- Carries a heated wafer chuck, loose on a flat metal plate 110 mm across. Datum: plate surface and chuck axis.
- Housing above: flat underside at z = 32, floor 6 mm thick, four M4 threads at 20 mm radius, 45° to the axes.
- Four hexagon screws hang from the housing at (±14.5, ±37.5). Their springs are 10 mm across and their heads end at z = 27. A spanner must reach them from the side, and loosened screws must not fall out.
- Cable grommet at (35.5, −3): lip 14 mm across, down to z = 30.
- Cable gland's nut and thread: beyond x = 54, at z = 1 to 22.
- The rest of the chuck weighs 1.9 kg; the total may be 3.5 kg.
- An upward push of 10 N, 90 mm from the axis, must not tip it.
- Quantity: 20 a year.

Weight is the function here, so the base is steel. A 100 mm flange, 6 mm thick, and a 64 mm column weigh about 1.0 kg. The chuck then tips at 2.9 × 9.81 × 49.6 / 140 = 10.1 N. That holds against the 10 N push, but by only 1%. A flange 106 mm across would raise it to 2.95 × 9.81 × 52.6 / 142.6 = 10.7 N and still clear the gland's nut by 1 mm; make that change before the base is turned. Aluminium would tip at about 8 N, below the push, and a solid 100 mm steel puck would exceed the mass limit.

The column's side is 3 mm inside the screw springs, so a spanner gets in. The flange reaches under the screws and keeps them captive. The top 3 mm steps down to 54 mm to clear the grommet's lip.

It is turned from both ends, with a 3 mm fillet where column meets flange. M4 × 30 screws sit in counterbores 8 mm deep and use all 6 mm of the housing's thread. The foot is ground flat and the whole is nickel plated.

The model, in build123d:

```python
"""Base."""

from build123d import *

EDGE = 0.4  # edge break
CLEAR = {2.5: 2.9, 3: 3.4, 4: 4.5}  # clearance holes
BASE_D, BASE_T, BASE_H = 100, 6, 32
COLUMN_D, COLUMN_FILLET, STEP_D, STEP_H = 64, 3, 54, 3  # the step clears the grommet
BASE_SCREW_R, COUNTERBORE_D, COUNTERBORE_DEPTH = 20, 8, 8
UP = (Align.CENTER, Align.CENTER, Align.MIN)


def points(pattern):
    return [(place.position.X, place.position.Y) for place in pattern]


BASE_SCREWS = points(PolarLocations(BASE_SCREW_R, 4, 45))

with BuildPart() as base:
    for d, height in (BASE_D, BASE_T), (COLUMN_D, BASE_H - STEP_H), (STEP_D, BASE_H):
        Cylinder(d / 2, height, align=UP)
        chamfer(base.edges().sort_by(Axis.Z)[-1], EDGE)
    chamfer(base.edges().sort_by(Axis.Z)[0], EDGE)
    fillet(base.faces().filter_by(Plane.XY).sort_by(Axis.Z)[1].inner_wires()[0].edges(), COLUMN_FILLET)
    with Locations(Rot(X=180)), Locations(BASE_SCREWS):
        CounterBoreHole(CLEAR[4] / 2, COUNTERBORE_D / 2, COUNTERBORE_DEPTH)

result = base.part
```
